- Closes the lower end of a machine stand's leg and passes the machine's weight to a levelling foot.
- Leg: square steel tube 40 x 40, wall 1.5, outside corners of radius 3.
- Foot: M12 stud on the leg's centreline. It screws into a DIN 929 weld nut 19 across flats, which is projection welded on top of the plate, inside the leg, and has a locating collar of 14.8 that enters the plate's hole; a lock nut 18 across flats tightens from below.
- Worst load: 170 kg of machine and work rocking on two feet, about 850 N up through the stud.
- Nothing may stand out beyond the leg's sides.
- Workshop floor, sometimes wet.
- Needed: 1,200 a year.

The outline copies the leg: 40 x 40 with 3 mm corners, so the weld runs round flush edges, and is then dressed level with the leg's sides. The middle has a plain hole of 15, since the thread is in the nut above. A 13.5 clearance hole would do for the M12 stud, but it is 1.3 too small for the nut's collar of 14.8, and the nut couldn't sit down on the plate to be welded. The lock nut's face, at least 16.6 across, still bears all round the hole of 15.

Only the thickness is open. The lock nut pushes up in the middle and the tube's walls hold the plate 37 apart. Taken as a strip in one direction, the moment is 850 x (37/4 - 18/8) = 5,950 N mm. Beside a hole of 15, 25 of width is left, so at 4 mm thick the stress is 5,950 / (25 x 4² / 6) = 89 MPa. S235 yields at 235. At 2 mm the same sum gives 357 MPa and the plate would dish, so I take 4.

It is cut by laser from flat S235, which welds well to the leg. The powder coat goes on after welding, with the thread masked.

CAD program (OpenSCAD, mm):

```openscad
// Foot plate.

$fn = 96;

COLLAR_HOLE = 15;  // takes the weld nut's locating collar of 14.8
TUBE = 40;
TUBE_R = 3;
PAD = 4;  // the plate's thickness
eps = 0.01;

module rounded_square(size, r) {
    offset(r = r)
        square(size - 2 * r, center = true);
}

difference() {
    linear_extrude(height = PAD)
        rounded_square(TUBE, TUBE_R);
    translate([0, 0, -eps])
        cylinder(d = COLLAR_HOLE, h = PAD + 2 * eps);
}
```
